Hold one hot end of a printer rigidly to the head's back plate. The datum is the nozzle's tip on its axis, y rearward.

The hot end's heat sink has a 12 mm neck from z = 80 to 92, above fins 22 mm across. The back plate's face is at y = 49.5, with M3 threads at x = ±7.5, z = 64 and 74. A flat brace lies against the outer side at x = −11 and takes two M3 at y = 8.5 and 19.5, z = 86. A fan plate stands at y = −12, the feeder begins at z = 97, and another part stands at x = 14.

Filament is pushed down through the hot end with up to 60 N. The air round it is at 70 °C, and the hot end must come out without disturbing the holder. 200 a year.

The nozzle's height depends on this part, so I mill it from a solid block of 6061 aluminium rather than fold it. Aluminium also leads some of the sink's heat away to the back plate.

A bar 22 wide and 12 high runs from the back plate to 10 mm past the axis. It is as thick as the neck is long, so the whole neck is gripped. The bore is reamed to 12, and an M4 set screw from the front holds the neck. With the fan plate off, loosen it, take out the brace's two upper screws, and the hot end drops out while the holder stays put.

At the rear a leg 5.5 thick hangs down to z = 59 behind the fins and takes the four M3 screws. The 60 N acts about 47 mm in front of the leg: 2.8 N m on a section of 77 mm³ at a row of holes, or 37 MPa. The outer side is flat at x = −11, with two M3 threads for the brace.

The model, in FreeCAD:

```python
"""Fixed holder."""

import FreeCAD as App
import Part
from FreeCAD import Vector

BACK_Y = 49.5
NECK = 12
HOT_W = 22
BRACE_HEAD = [(8.5, 86), (19.5, 86)]
HOLDER_Z, HOLDER_T, HOLDER_LEG = 80, 12, 5.5
MINI_Z = 69
MINI_HOLES = [(a, b) for a in (-7.5, 7.5) for b in (-5, 5)]
CLEAR = {2: 2.4, 3: 3.4, 4: 4.5, 5: 5.5, 6: 6.6}


def block(x0, x1, y0, y1, z0, z1):
    return Part.makeBox(x1 - x0, y1 - y0, z1 - z0, Vector(x0, y0, z0))


def holder(reach):
    """Grips a heat sink by its neck; its leg is screwed on at y = reach."""
    top = HOLDER_Z + HOLDER_T
    plate = block(-11, 11, -10, reach, HOLDER_Z, top)
    # upright edges at the front
    corners = [e for e in plate.Edges
               if abs(e.CenterOfMass.y + 10) < 1e-6 and e.BoundBox.ZLength > HOLDER_T / 2]
    plate = plate.makeFillet(4, corners)
    leg = block(-11, 11, reach - HOLDER_LEG, reach, MINI_Z - 10, HOLDER_Z)
    body = plate.fuse(leg).removeSplitter()

    holes = [
        Part.makeCylinder(NECK / 2, HOLDER_T, Vector(0, 0, HOLDER_Z)),  # reamed
        Part.makeCylinder(4 / 2, 5, Vector(0, -10, top - 6), Vector(0, 1, 0)),
    ]
    for x, z in MINI_HOLES:
        holes.append(Part.makeCylinder(CLEAR[3] / 2, HOLDER_LEG, Vector(x, reach, MINI_Z + z), Vector(0, -1, 0)))
    for y, z in BRACE_HEAD:
        holes.append(Part.makeCylinder(3 / 2, 6, Vector(-HOT_W / 2, y, z), Vector(1, 0, 0)))
    return body.cut(holes).removeSplitter()


def make_fixed_holder():
    return holder(BACK_Y)


result = make_fixed_holder()
Part.show(result)
```
